Air at up to 0.7 MPa moves this piston both ways in a 16 mm hard anodised bore, inside a small gripper. Heights count from its underside. An O-ring 12.5 x 2 seals it. A ring magnet 15 x 9 x 3 and then a holder with an 8.8 H7 recess, 1.2 mm deep, stack on top; the holder's underside must clear the magnet by 0.2 mm, and a guide ring above keeps the stack central. An M3 bolt from below, with a 5.5 x 3 mm head on a bonded seal 6.35 mm across and 1.22 mm thick, clamps it all to the rod. At the bottom of the stroke a 6.3 mm button on the end cap rises 0.7 mm past the underside, and a 12 mm rubber ring around it takes up to 280 N. Planned output is 1,000 a year.

The guide ring carries the side load, so the piston itself, 15.7 mm across, stays clear of the bore. A groove 12.7 mm across its floor and 2.6 mm wide squeezes the O-ring by 17 per cent.

The disc is 5.4 mm thick. An 8.76 mm spigot rises from it to 9.8 mm, which is 4.4 mm above the magnet's seat: 3 for the magnet, 0.2 of clearance and 1.2 in the holder. The bolt so clamps through the spigot and never squeezes the magnet.

From below, a 6.8 mm counterbore 5.5 mm deep takes the bonded seal and the bolt's head and still leaves 1.3 mm, enough for the button. The bolt hole is a close 3.2 mm, so the seal's lip has a face to press on.

It is turned from 6061-T6, which is light and doesn't disturb the magnet, and then anodised.

CAD program (CadQuery, mm):

```python
"""Piston."""

import cadquery as cq

LEAD = 0.3  # lead-in at mouths and ends
PLAY = 0.04
PISTON_D, PISTON_T = 15.7, 5.4  # piston and holder stay clear of the bore: the wear ring carries them
PISTON_GROOVE_D, PISTON_GROOVE_Z, PISTON_GROOVE_W = 12.7, 1.6, 2.6
PISTON_CORD = 2
SPIGOT_D, SPIGOT_TOP = 8.8, 9.8
BOLT_HOLE_D, BOLT_CBORE_D, BOLT_CBORE_DEPTH = 3.2, 6.8, 5.5  # a close hole leaves a land for the seal's lip; the cap's button enters the counterbore

spigot = cq.Workplane("XY").circle((SPIGOT_D - PLAY) / 2).extrude(SPIGOT_TOP)
groove = (
    cq.Workplane("XY", origin=(0, 0, PISTON_GROOVE_Z))
    .circle(PISTON_GROOVE_D / 2 + PISTON_CORD)
    .circle(PISTON_GROOVE_D / 2)
    .extrude(PISTON_GROOVE_W)
)

piston = (
    cq.Workplane("XY")
    .circle(PISTON_D / 2)
    .extrude(PISTON_T)
    .edges("%CIRCLE")
    .chamfer(LEAD)
    .union(spigot)
    .faces(">Z")
    .edges()
    .chamfer(LEAD)
    .cut(groove)
    .faces("<Z")
    .workplane(origin=(0, 0, 0))
    .cboreHole(BOLT_HOLE_D, BOLT_CBORE_D, BOLT_CBORE_DEPTH)
)

result = piston
```
